Datum: the lower pivot's axis; forward and up are positive, in mm.

- One side wall of a heat press's upright; it also holds the switch that senses closing. 400 a year.
- Pivot pins for 12 mm holes at (0, 0) and (0, 192).
- Worst loads: 2.4 kN forward at the lower pivot; 2.4 kN backward and 1.1 kN up at the upper.
- Welded to the side of a rail that runs forward from -91, between heights -190 and -140.
- A table bearer crosses the rail, its rear edge at +202, between heights -140 and -115.
- A tie bar, 25 long and 40 high, meets the cheek at (54, -90).
- A 3 mm back sheet is welded between the two cheeks, flush with their rear edges from height -140 up. At (-18, 218) it bends forward over the top, with a 6 mm outer radius, and ends at +2.
- Two straps meet it 15 to 20 ahead, at heights 45 and 133.
- The M12 switch's axis is at (-42, -91).
- Frame stretch adds to the operator's effort.

The two pivot forces bend the wall with 2.4 kN x 192 mm = 460 N m, in full from the lower pivot down. At that pivot the cheek is 90 mm wide. In 5 mm S235, less the pin hole, that gives about 90 MPa. The rear edge slopes in towards the top, where the moment fades.

Stiffness matters more than strength, so the foot does not stop below the upright. It laps 40 mm down the rail's side and runs forward to the bearer, standing 20 mm above the rail. A sloping haunch with 12 mm corner radii joins foot and upright, and gives the tie bar a wall to meet.

The outline is laser cut, which needs no tooling. Pivot holes are cut 2 mm small, then drilled out and reamed to 12 mm after welding, in line with the opposite cheek. A 12.5 mm hole takes the switch, which two nuts can clamp and adjust.

The part in OpenSCAD (millimetres):

```openscad
// Sensor cheek. x runs forward and z up; the lower pivot, the brief's datum, lies at ARM_PIVOT, (-372, 200).

$fn = 96;

PLATE = 5;
TUBE_W = 40;
GLAND_HOLE_12 = 12.5;  // metric gland, EN 62444
FOOT_H = 10;
REAR_X = -463;
BEARER_X = 150;
FRONT_X = -352;
TOP_Z = 418;
KINK_Z = 110;
CAP_X = -390;
CAP_L = 20;
BACK_T = 3;
NOSE_R = 12;
BROW_Z = 406;
HEEL_Z = FOOT_H + 10;  // the cheeks are lapped on the rails' side walls
// each cheek stiffens its rail as far as the table
TOE_X = -BEARER_X - TUBE_W / 2;
TOE_Z = 80;
HAUNCH_X = -250;
HAUNCH_Z = 180;
ARM_PIVOT = [-372, 200];
LEVER_PIVOT = [-372, 392];
PIN_HOLE = 12;
LEG_ANGLE = 65;
MAGNET_AT = 100;

SENSOR_AT = ARM_PIVOT - MAGNET_AT * [cos(LEG_ANGLE), sin(LEG_ANGLE)];

// corners of the outline: [x, z, fillet radius]
OUTLINE = [
    [REAR_X, HEEL_Z, 0],
    [TOE_X, HEEL_Z, 0],
    [TOE_X, TOE_Z, 0],
    [HAUNCH_X, TOE_Z, NOSE_R],
    [FRONT_X, HAUNCH_Z, NOSE_R],
    [FRONT_X, BROW_Z, NOSE_R],
    [CAP_X + CAP_L, TOP_Z, 0],
    [CAP_X, TOP_Z, 2 * BACK_T],
    [REAR_X, KINK_Z, 0],
];

function xy(p) = [p[0], p[1]];
function unit(v) = v / norm(v);

// points of the arc of radius r that rounds corner p between neighbours a and b
function arc(a, p, b, r, steps = $fn / 4) =
    let (
        u = unit(a - p),
        v = unit(b - p),
        half = acos(u * v) / 2,
        centre = p + unit(u + v) * r / sin(half),
        start = p + u * r / tan(half) - centre,
        from = atan2(start[1], start[0]),
        sweep = sign(cross(p - a, b - p)) * (180 - 2 * half)
    )
    [for (i = [0 : steps])
        let (t = from + sweep * i / steps)
        centre + r * [cos(t), sin(t)]];

module rounded_polygon(corners) {
    n = len(corners);
    polygon([
        for (i = [0 : n - 1])
            let (
                a = xy(corners[(i + n - 1) % n]),
                p = xy(corners[i]),
                b = xy(corners[(i + 1) % n]),
                r = corners[i][2]
            )
            each (r > 0 ? arc(a, p, b, r) : [p])
    ]);
}

module cheek() {
    rotate([90, 0, 0])
        linear_extrude(PLATE, center = true)
            difference() {
                rounded_polygon(OUTLINE);
                for (p = [ARM_PIVOT, LEVER_PIVOT])
                    translate(p) circle(d = PIN_HOLE);
                translate(SENSOR_AT) circle(d = GLAND_HOLE_12);  // M12 reed switch
            }
}

cheek();
```
